The core under a servo motor's magnets is a 180 mm stack of these sheets. Sizes are from the shaft axis, angles from the horizontal.

- Shaft: 37.95 mm across, with one keyway at 90°, 8 mm wide, its floor at radius 16.
- Magnets: eight around, each spanning 38°, centred within 2.5° of 22.5°, 67.5° and so on, glued on at an inside diameter of 63.1 mm.
- The core carries their flux from pole to pole.
- Torque: 80 Nm, reversing; retaining compound fills the play on the shaft.
- Speed up to 6,000 rpm. The axis accelerates hard, so inertia counts.
- 1,080,000 sheets a year.

The sheet has to pass flux, drive the shaft and stay light. I stamp it from 0.5 mm M400-50A in a progressive die; the volume carries the tool.

The outside is 63 mm, which leaves 0.05 mm for glue. The bore is 38 mm, so each sheet slides on with 0.05 mm of play. A loose key would be one more part, so a tongue is stamped with the bore: 7.95 mm wide and 2.5 mm high, 0.5 mm clear of the keyway's floor. If the compound held nothing, 80 Nm would put 4,500 N on about 280 mm² of tongue flank, some 16 MPa.

Eight 5 mm holes on a 49 mm circle take out weight. They lie under the middles of the poles, where the flux parts to both sides. Between the poles, where it all runs round the core, the full 12.5 mm of depth remains, except at the keyway's tongue, where there is more.

CAD program (build123d, mm):

```python
"""Rotor lamination. Its tongue runs in the shaft's keyway; the holes under the poles cut inertia."""

from math import cos, radians, sin
from build123d import *

SHEET_T = 0.5
CORE_D, CORE_BORE, CORE_PLAY, CORE_HOLE, CORE_HOLE_CIRCLE = 63, 38, 0.05, 5, 49
TONGUE_W = 8
TONGUE_H = 2.5
POLES = 8


def polar(radius, angle):
    return radius * cos(radians(angle)), radius * sin(radians(angle))


def bolt_circle(diameter, count, first=0):
    return [polar(diameter / 2, first + k * 360 / count) for k in range(count)]


CORE_POINTS = bolt_circle(CORE_HOLE_CIRCLE, POLES, 180 / POLES)

with BuildPart() as lamination:
    with BuildSketch():
        Circle(CORE_D / 2)
        Circle(CORE_BORE / 2, mode=Mode.SUBTRACT)
        with Locations((0, CORE_BORE / 2)):
            RectangleRounded(TONGUE_W - CORE_PLAY, 2 * TONGUE_H, 0.5)
        with Locations(CORE_POINTS):
            Circle(CORE_HOLE / 2, mode=Mode.SUBTRACT)
    extrude(amount=SHEET_T)

result = lamination.part
```
